Sixty jet targets a year need the outer wall of their middle body and tank; it joins 356 mm round shells at its front edge and 1,350 mm aft, and sees sea water, 10 kPa of fuel and 2 kN m of bending. Aft from that edge, a cover takes everything over 100 mm above the axis to 1,010, with a wing reaching 22 mm lower from 602 to 942; then a parachute opening spans 49° each side of the top, hinged on five 3 mm rivets a side from 1,050 to 1,310 at 53.4°. Both sides take 25 mm sockets at axis height at 420 and 990, starboard a 25 mm filler at 465, 118° down; a 210 cm² belly duct feeds air up between 1,020 and 1,320, on M5 blind nuts, closed-end to keep the fuel in, each side 28° from the keel at 805 and 860, and 38° to 41.5° at 915, 1,045, 1,175 and 1,305.

The wall must be round, weldable and fuel-tight, so it is one piece of 5052-H32, laser-cut flat and rolled to 178 mm outside radius. One sheet keeps the tank free of a lengthwise belly seam.

Strength doesn't set the thickness: 2 kN m on a full tube of 3 mm wall gives about 7 MPa, and the fuel adds under 1 MPa. From 1,045 to 1,310 the open top and the air window leave only the two sides, which raises the bending stress to about 21 MPa, still well under the 65 MPa or so at which 5052 yields where a weld has softened it. At 3 mm the sheet welds readily to rings and bulkheads, and is still within the grip of common M5 blind nuts.

The upper edges stop at the cover's height and dip to follow the wing's underside with a small gap. The air window is 140 × 265 mm, or 371 cm², well over the duct's area, so the turn upward isn't the throat. The nut, rivet and boss holes are drilled in a jig, because the mating parts locate on them.

The model, in OpenSCAD:

```openscad
/*
Centre skin.

The body's axis is y, with z up and starboard at +x. A station is a distance behind the tip of the nose (y = -station);
the skin's front edge is at station 1345. Clock angles run from the top toward starboard.
*/

$fn = 96;

BODY_R = 178;
SKIN = 3;
NOSE_JOINT = 1345;
BAY_BULKHEAD = 2289;
BAY_FRONT = 2355;
REAR_JOINT = 2695;
AIR_WINDOW = [2390, 2655];
AIR_WINDOW_WIDTH = 140;
SOCKET_STATIONS = [1765, 2335];
BOSS_D = 25;
FILLER = [1810, 118];  // station, clock angle
SILL_ANGLE = 49;
DOOR_GAP = 0.3;  // degrees
HINGE_RIVETS = 5;
RIVET_PITCH = 65;
RIVET_ANGLE = 4.4;
RIVET_D = 3;
BAY_MIDDLE = (BAY_FRONT + REAR_JOINT) / 2;
SECTION = [[0, 0], [0, 0.36], [0.12, 0.58], [0.42, 0.62], [0.72, 0.40]];  // Bezier poles of a symmetric section
WING_SPAN = [0, 860];
WING_LEAD = [1937, 2010];
WING_TRAIL = [2462, 2335];
WING_THICKNESS = 0.09;  // over the chord
WING_EDGE = 0.006;  // trailing edge over the chord
WING_HEIGHT = 100;
BELLY_ROWS = [[2000, 72], [2060, 86], [2230, 100], [2460, 108], [2695, 110], [3000, 102]];  // station, half width
BELLY_SCREWS = [[2150, 28], [2205, 28]];  // station, angle from the keel
PAN_SHEET = 2;
PAN_GAP = 1.1;
PAN_FILLET = 8;
PAN_FLANGE = 18;
PAN_SCREWS = [2260, 130, 4];  // first station, pitch, number a side
NUT_HOLE = 7;
SIDES = [1, -1];

SPLIT_ANGLE = acos(WING_HEIGHT / BODY_R);
WING_SLOT_END = BAY_BULKHEAD - 2;
AIR_WINDOW_ANGLE = asin(AIR_WINDOW_WIDTH / 2 / BODY_R);

function clock(r, angle) = [r * sin(angle), r * cos(angle)];

// A cubic from a to b over a run, with the slopes at its ends; t goes from 0 to 1.
function hermite(a, b, slope_a, slope_b, run, t) =
    (1 + 2 * t) * pow(1 - t, 2) * a + t * t * (3 - 2 * t) * b
    + t * pow(1 - t, 2) * run * slope_a - t * t * (1 - t) * run * slope_b;

// The belly's half width at a station, on a smooth curve through the rows.
function belly_width(station) =
    let (
        k = len([for (row = BELLY_ROWS) if (row[0] <= station) row]) - 1,
        before = BELLY_ROWS[k - 1],
        a = BELLY_ROWS[k],
        b = BELLY_ROWS[k + 1],
        after = BELLY_ROWS[k + 2],
        run = b[0] - a[0]
    )
    hermite(a[1], b[1], (b[1] - before[1]) / (b[0] - before[0]), (after[1] - a[1]) / (after[0] - a[0]),
            run, (station - a[0]) / run);

// The angle from the keel of a point on a pan's flange, a run beyond its fillet.
function flange_angle(station, run = 0) =
    let (r = BODY_R + PAN_GAP + PAN_SHEET)
    asin((belly_width(station) + PAN_FILLET) / (r + PAN_FILLET)) + run / r * 180 / PI;

// Slope at the first of four points, from the runs between them and the chords' slopes.
function end_slope(h, d) =
    let (
        ab = (d[1] - d[0]) / (h[0] + h[1]),
        bc = (d[2] - d[1]) / (h[1] + h[2])
    )
    d[0] - h[0] * ab + h[0] * (h[0] + h[1]) * (bc - ab) / (h[0] + h[1] + h[2]);

// Slopes that keep the curvature continuous at the inner points, by relaxation.
function smooth_slopes(h, d, m, rounds = 50) =
    rounds == 0 ? m :
    smooth_slopes(h, d, [
        for (i = [0 : len(d)])
            i == 0 || i == len(d) ? m[i] :
            (3 * (h[i] * d[i - 1] + h[i - 1] * d[i]) - h[i] * m[i - 1] - h[i - 1] * m[i + 1])
            / (2 * (h[i - 1] + h[i]))
    ], rounds - 1);

// Points on a cubic spline through p.
function spline(p, steps = 16) =
    let (
        n = len(p) - 1,
        h = [for (i = [0 : n - 1]) norm(p[i + 1] - p[i])],
        d = [for (i = [0 : n - 1]) (p[i + 1] - p[i]) / h[i]],
        first = end_slope(h, d),
        last = end_slope([-h[n - 1], -h[n - 2], -h[n - 3]], [d[n - 1], d[n - 2], d[n - 3]]),
        m = smooth_slopes(h, d, [for (i = [0 : n]) i == 0 ? first : i == n ? last : d[i]])
    )
    concat(
        [for (i = [0 : n - 1], k = [0 : steps - 1]) hermite(p[i], p[i + 1], m[i], m[i + 1], h[i], k / steps)],
        [p[n]]
    );

function edge_at(edge, x) = edge[0] + (x - WING_SPAN[0]) / (WING_SPAN[1] - WING_SPAN[0]) * (edge[1] - edge[0]);

POLES = concat([for (p = SECTION) [p[0], p[1] * WING_THICKNESS]], [[1, WING_EDGE / 2]]);
BINOMIAL = [1, 5, 10, 10, 5, 1];

function section_point(t, k = 0) =
    k > 5 ? [0, 0] :
    BINOMIAL[k] * pow(t, k) * pow(1 - t, 5 - k) * POLES[k] + section_point(t, k + 1);

// The section's parameter at a share of the chord.
function section_t(share, low = 0, high = 1, rounds = 40) =
    let (t = (low + high) / 2)
    rounds == 0 ? low :
    section_point(t)[0] < share ? section_t(share, t, high, rounds - 1) : section_t(share, low, t, rounds - 1);

function half_thickness(x, station) =
    let (
        lead = edge_at(WING_LEAD, x),
        chord = edge_at(WING_TRAIL, x) - lead
    )
    section_point(section_t((station - lead) / chord))[1] * chord;

// Through hole, square to the skin.
module bore(station, angle, d) {
    translate([0, -station, 0])
        rotate([0, angle, 0])
            translate([0, 0, BODY_R - 2 * SKIN])
                cylinder(d = d, h = 2 * SKIN + 2);
}

// Rolled sheet of outer radius r between two stations and two clock angles.
module band(r, thickness, stations, angles) {
    steps = ceil(angles[1] - angles[0]);
    arc = [for (k = [0 : steps]) angles[0] + (angles[1] - angles[0]) * k / steps];
    rotate([90, 0, 0])
        translate([0, 0, stations[0]])
            linear_extrude(height = stations[1] - stations[0])
                polygon(concat(
                    [for (a = arc) clock(r, a)],
                    [for (k = [steps : -1 : 0]) clock(r - thickness, arc[k])]
                ));
}

SLOT_MIDDLE = SPLIT_ANGLE + 4;
SLOT_LEAD = edge_at(WING_LEAD, 0.8 * BODY_R) - 2;

function slot_spot(station, rise) =
    [(BODY_R - SKIN / 2) * sin(acos((WING_HEIGHT - rise) / BODY_R) - SLOT_MIDDLE), -station];

// What the wing takes out of the skin on the starboard side.
module wing_slot() {
    stations = [for (share = [0.015, 0.05, 0.12, 0.25, 0.45, 0.7, 1]) SLOT_LEAD + (WING_SLOT_END - SLOT_LEAD) * share];
    curve = concat(
        [slot_spot(SLOT_LEAD, 3)],
        [for (station = stations) slot_spot(station, half_thickness(0.7 * BODY_R, station) + 1.2)]
    );
    rotate([0, SLOT_MIDDLE, 0])
        translate([0, 0, BODY_R - SKIN / 2])
            linear_extrude(height = 4 * SKIN, center = true)
                polygon(concat(spline(curve), [slot_spot(WING_SLOT_END, -12), slot_spot(SLOT_LEAD, -12)]));
}

difference() {
    band(BODY_R, SKIN, [NOSE_JOINT, REAR_JOINT], [SILL_ANGLE + DOOR_GAP, 360 - SILL_ANGLE - DOOR_GAP]);

    band(BODY_R + 1, SKIN + 2, [NOSE_JOINT - 1, BAY_FRONT], [-SPLIT_ANGLE, SPLIT_ANGLE]);
    wing_slot();
    mirror([1, 0, 0]) wing_slot();
    band(BODY_R + 1, SKIN + 2, AIR_WINDOW, [180 - AIR_WINDOW_ANGLE, 180 + AIR_WINDOW_ANGLE]);

    bore(FILLER[0], FILLER[1], BOSS_D);
    for (side = SIDES) {
        for (station = SOCKET_STATIONS)
            bore(station, 90 * side, BOSS_D);
        for (screw = BELLY_SCREWS)
            bore(screw[0], 180 - side * screw[1], NUT_HOLE);
        for (k = [0 : PAN_SCREWS[2] - 1]) {
            station = PAN_SCREWS[0] + k * PAN_SCREWS[1];
            bore(station, 180 - side * flange_angle(station, PAN_FLANGE / 2), NUT_HOLE);
        }
        for (k = [0 : HINGE_RIVETS - 1])
            bore(BAY_MIDDLE + (k - (HINGE_RIVETS - 1) / 2) * RIVET_PITCH, side * (SILL_ANGLE + RIVET_ANGLE), RIVET_D + 0.1);
    }
}
```
